- The core of a ring-shaped air gripper: it keeps two plates apart and supports the ring's air tee. Five are needed a year.
- Datum: robot axis, midway between the plates; y points to the tee.
- The plates' inner faces are 25 mm apart. Four M3 screws at x, y = ±10.5 mm draw them together.
- Silicone sheet 0.5 mm thick lies between each end face and its plate, and must be squeezed by about a quarter.
- The tee's body is a cylinder of 16 mm diameter and 10.4 mm length, its axis along x at y = 30. Collars stand against both its ends, down to y = 21.5.
- An air fitting 10 mm across, centred on y = 30, starts 6.5 mm to one side of the middle.
- The ring hose leaves 14.7 mm from the axis on the flat sides and 18.1 mm on the diagonals.
- Air tubes may pass through the middle, within 8 mm of the axis.
- Load: the tee presses inward with 23 N. Wet; the workings should be visible.

All loads are compression, so clear cast acrylic is strong enough, and it shows the passage inside. The saddle rises from the side of the block, which makes this a milled piece.

Length and nuts together set the squeeze on the silicone. With the plates 25 mm apart, the 24.24 mm hub leaves 0.38 mm at each end for a 0.5 mm sheet, or 24%. Nothing solid stops the plates there, and harder turning squeezes the sheet further. So turn the nuts evenly until the plates' inner faces measure 25 mm apart, and lock them there.

The block is 27.4 mm square. Its 3.2 mm corners are concentric with the screw holes and keep 1.5 mm of wall round them, while the corners stay just inside the hose. The bore is 17.5 mm, with chamfered edges.

The saddle is 10 mm wide, so it fits between the collars with 0.2 mm a side. A 16 mm trough cups the tee over 12 mm, and 23 N on that is about 0.2 MPa. Its shoulders stop at y = 24.9, 0.1 mm under the air fitting, which therefore carries nothing. Radii of 4.5 mm lead the saddle into the block.

The part in build123d (millimetres):

```python
"""Front hub."""

from build123d import *

M3_HOLE = 3.4
HUB_BORE = 17.5
SCREW_SQUARE = 21
FRONT_HUB = 25
HUB_CORNER = 3.2
HUB_CHAMFER = 0.4
GRIP_T = 0.5
GRIP_SQUEEZE = 0.12
TEE_Y = 30
TEE_D = 16
PORT_D = 10
SADDLE_W, SADDLE_L, SADDLE_ROOT, SADDLE_Y = 10, 19, 4.5, TEE_Y - PORT_D / 2 - 0.1  # on the hub, under the tee
HOLDER_SCREWS = [(x * SCREW_SQUARE / 2, y * SCREW_SQUARE / 2) for y in (1, -1) for x in (1, -1)]


def hub_length(between_plates):
    return between_plates - 2 * (GRIP_T - GRIP_SQUEEZE)


between_plates = FRONT_HUB

side = SCREW_SQUARE + 2 * HUB_CORNER
with BuildPart() as block:
    with BuildSketch():
        RectangleRounded(side, side, HUB_CORNER)
        Circle(HUB_BORE / 2, mode=Mode.SUBTRACT)
        with Locations(*HOLDER_SCREWS):
            Circle(M3_HOLE / 2, mode=Mode.SUBTRACT)
    extrude(amount=hub_length(between_plates) / 2, both=True)
    chamfer([edge for face in block.faces().filter_by(Axis.Z) for wire in face.inner_wires() for edge in wire.edges()], HUB_CHAMFER)
    with BuildSketch():
        with Locations((0, side / 2)):
            Rectangle(SADDLE_W, SADDLE_Y - side / 2, align=(Align.CENTER, Align.MIN))
            Rectangle(SADDLE_W + 2 * SADDLE_ROOT, SADDLE_ROOT, align=(Align.CENTER, Align.MIN))
        with Locations(*[(x * (SADDLE_W / 2 + SADDLE_ROOT), side / 2 + SADDLE_ROOT) for x in (1, -1)]):
            Circle(SADDLE_ROOT, mode=Mode.SUBTRACT)
    extrude(amount=SADDLE_L / 2, both=True)
    with Locations((0, TEE_Y)):
        Cylinder(TEE_D / 2, side, rotation=(0, 90, 0), mode=Mode.SUBTRACT)

result = block.part
```
